- The plate carries a robot arm on top of a steel column, and an air regulator hangs under it.
- Datum: centre of the plate. Angles run from one of the foot's pins.
- Arm foot, on the upper face: 190 mm across, four M8 x 30 bolts on a 170 mm circle at 45°, 135°, 225° and 315°. Their heads sit on lugs 12 mm thick.
- Two 8 x 20 mm pins on the same circle, at 0° and 180°, reach 8 mm up into the foot.
- Column, below: pipe of 280 mm outside diameter with a 6 mm wall.
- Regulator bracket, below: two M5 screws 56 mm apart, on a line 153 mm from the centre, at 186°. The bracket reaches 166 mm out.
- Load: about 40 kg, and a tilting moment from any side of 330 N·m, or 455 N·m in a shock.
- The foot needs a flat seat. Hands and hoses touch the edges.
- Indoors, splashed. 5,000 a year.

The tilting moment loads one bolt with up to 4 × 455 / (4 × 0.17) = 2.7 kN. That is easy for an M8; what matters is a flat, stiff seat. The plate is S235, 24 mm thick. The bolts reach 18 mm into its threads, and the pins stand 12 mm deep.

It is laser-cut to a 360 mm disc, which covers the regulator's bracket with 14 mm to spare, and welded to the column all round. Welding draws a plate out of flat. So the upper face is machined, and the holes for bolts and pins are made, only afterwards.

The bolt holes go right through, which makes them easy to tap and to clean. The two M5 threads are cut from below, 11 mm deep. Both rims are broken by 0.5 mm, so they don't cut hands and the coating holds on them.

The model, in OpenSCAD:

```openscad
// Pedestal top. It is faced, and drilled for the foot, after it has been welded to the column.

$fn = 96;
eps = 0.01;

CORE_5 = 4.2;
FOOT_BOLT_R = 85;
FOOT_BOLT = 8;
FOOT_PIN = 8;
TOP_R = 180;
TOP_T = 24;
EDGE_BREAK = 0.5;  // round both rims
REGULATOR_ANGLE = 216;
REGULATOR_R = 168;
REGULATOR_SCREWS = [[-15, -28], [-15, 28]];

function polar(r, angle) = [r * cos(angle), r * sin(angle)];

function circle_of(r, count, start = 0) =
    [for (k = [0 : count - 1]) polar(r, start + 360 * k / count)];

FOOT_BOLTS = circle_of(FOOT_BOLT_R, 4, 45);
FOOT_PINS = circle_of(FOOT_BOLT_R, 2);
FOOT_TURN = 30;  // on the pedestal

// Holes down the z axis from each point.
module drilled(points, d, depth) {
    for (p = points)
        translate([p.x, p.y, -depth])
            cylinder(d = d, h = depth + eps);
}

// Holes up from the underside at each point.
module drilled_from_below(points, d, depth) {
    mirror([0, 0, 1])
        drilled(points, d, depth);
}

module disc() {
    rotate_extrude($fn = 360)
        polygon([
            [0, 0],
            [TOP_R - EDGE_BREAK, 0],
            [TOP_R, EDGE_BREAK],
            [TOP_R, TOP_T - EDGE_BREAK],
            [TOP_R - EDGE_BREAK, TOP_T],
            [0, TOP_T]
        ]);
}

difference() {
    disc();

    translate([0, 0, TOP_T]) {
        drilled(FOOT_BOLTS, FOOT_BOLT, TOP_T + eps);
        drilled(FOOT_PINS, FOOT_PIN, 12);
    }

    rotate([0, 0, REGULATOR_ANGLE - FOOT_TURN])
        translate([REGULATOR_R, 0, 0]) {
            drilled_from_below(REGULATOR_SCREWS, 5, 11);
            drilled_from_below(REGULATOR_SCREWS, CORE_5, TOP_T + eps);
        }
}
```
